The left front door of a compressor cabinet covers the electrics and carries the controls. It has no outside handle, and may be opened only after the door on its right.

Millimetres: X from the cabinet's left outside, Y forward from the posts' face, Z up from the deck.
- Space: X 0 to 319, where the next door begins; Z 0 to 905. Both doors are flush at Y 25.
- Lift-off hinges: upright axis at X 10, Y 15; knuckles at Z 30 and 820. A rope from the top edge at X 140 stops the swing at 105°.
- Control tray, 233 × 278 outside and 230 × 275 inside, centred on X 158, Z 609.5; under 2 kg with controls.
- Foam strip inside, 15 wide, outline X 24 to 308, Z 55 to 768.
- Two 80 N magnets pull on the inside at X 218, Z 883 and X 248, Z 18.
- A key lock in the roof holds the door shut: its hook enters a staple welded to the inside at X 300, Z 885.5. An M6 earth stud is welded to the inside at X 88, Z 410.
- 600 a year.

The magnets need steel to pull on, so the door is 1.5 mm DC01, laser cut and folded into a tray of 317 × 903 mm. That leaves 2 mm to the next door and 2 mm over the deck.

All four edges have 20 mm flanges. Without them the tall, thin sheet would bow under the push of the foam strip. They also hide the hinges, whose axis lies 10 mm behind the face, and they end 5 mm in front of the posts.

The finger grip is a notch in the right flange, 90 mm long and 11 mm deep. The next door covers it, so this door can only be pulled once that one is open. The notch lies above the foam strip, where fingers find room behind the flange.

The opening for the controls is 230 × 275 mm, the inside size of the tray, so the tray's edges stay hidden. A Ø5 hole in the top flange takes the rope's stud.

The part in CadQuery (millimetres):

```python
"""Electrical door. It is pulled by its edge, once the door on its right is open.

Here the cabinet's left outside is at x = -158 and the posts' face at y = -320; y runs backward, and z counts up from the deck.
"""

import cadquery as cq

PANEL_STUD = 5
SHEET = 1.5
CAB_LEFT = -158
CAB_FRONT = -345
CAB_H = 905
DOOR_SEAM = 160
DOOR_GAP = 2
DOOR_DEEP = 20
HINGE_INSET = 10
FINGER_Z = 830
STAY_REACH = 130  # from the door's hinges to the stud of its rope, on the door
RECESS_W = 230
RECESS_H = 275
RECESS_Z = 609.5
RECESS_R = 15


def block(w, h, front, bends, r):
    """A block from front to the flanges' rims, with two rounded edges at its front."""
    return (
        cq.Workplane("XY", origin=(0, front, 0))
        .box(w, DOOR_DEEP - front, h, centered=(True, False, True))
        .edges(bends)
        .fillet(r)
    )


def pan(w, h, t):
    """A tray with closed corners: its outer face lies on XZ, its four flanges rise along Y."""
    upright, level = "|Z and <Y", "|X and <Y"
    sides = block(w, h - 4 * t, 0, upright, 2 * t).cut(block(w - 2 * t, h - 4 * t, t, upright, t))
    ends = block(w - 4 * t, h, 0, level, 2 * t).cut(block(w - 4 * t, h - 2 * t, t, level, t))
    walls = cq.Workplane("XZ", origin=(0, 2 * t, 0))
    side_walls = walls.pushPoints([((t - w) / 2, 0), ((w - t) / 2, 0)]).rect(t, h).extrude(2 * t - DOOR_DEEP)
    end_walls = (
        cq.Workplane("XZ", origin=(0, 2 * t, 0))
        .pushPoints([(0, (t - h) / 2), (0, (h - t) / 2)])
        .rect(w - 2 * t - 0.4, t)
        .extrude(2 * t - DOOR_DEEP)
    )
    return sides.union(ends).union(side_walls).union(end_walls)


edge = DOOR_SEAM - DOOR_GAP / 2
door = pan(edge - CAB_LEFT, CAB_H - DOOR_GAP, SHEET).translate(
    ((CAB_LEFT + edge) / 2, CAB_FRONT, (CAB_H + DOOR_GAP) / 2)
)

# for the fingers
notch = (
    cq.Workplane("YZ", origin=(edge - SHEET, CAB_FRONT + DOOR_DEEP, FINGER_Z))
    .rect(22, 90)
    .extrude(SHEET)
    .edges("|X")
    .fillet(8)
)

stud_hole = (
    cq.Workplane("XY", origin=(CAB_LEFT + HINGE_INSET + STAY_REACH, CAB_FRONT + HINGE_INSET, CAB_H - SHEET))
    .circle(PANEL_STUD / 2)
    .extrude(SHEET)
)

recess = (
    cq.Workplane("XZ", origin=(0, CAB_FRONT, RECESS_Z))
    .rect(RECESS_W, RECESS_H)
    .extrude(-SHEET)
    .edges("|Y")
    .fillet(RECESS_R)
)

result = door.cut(notch).cut(stud_hole).cut(recess)
```
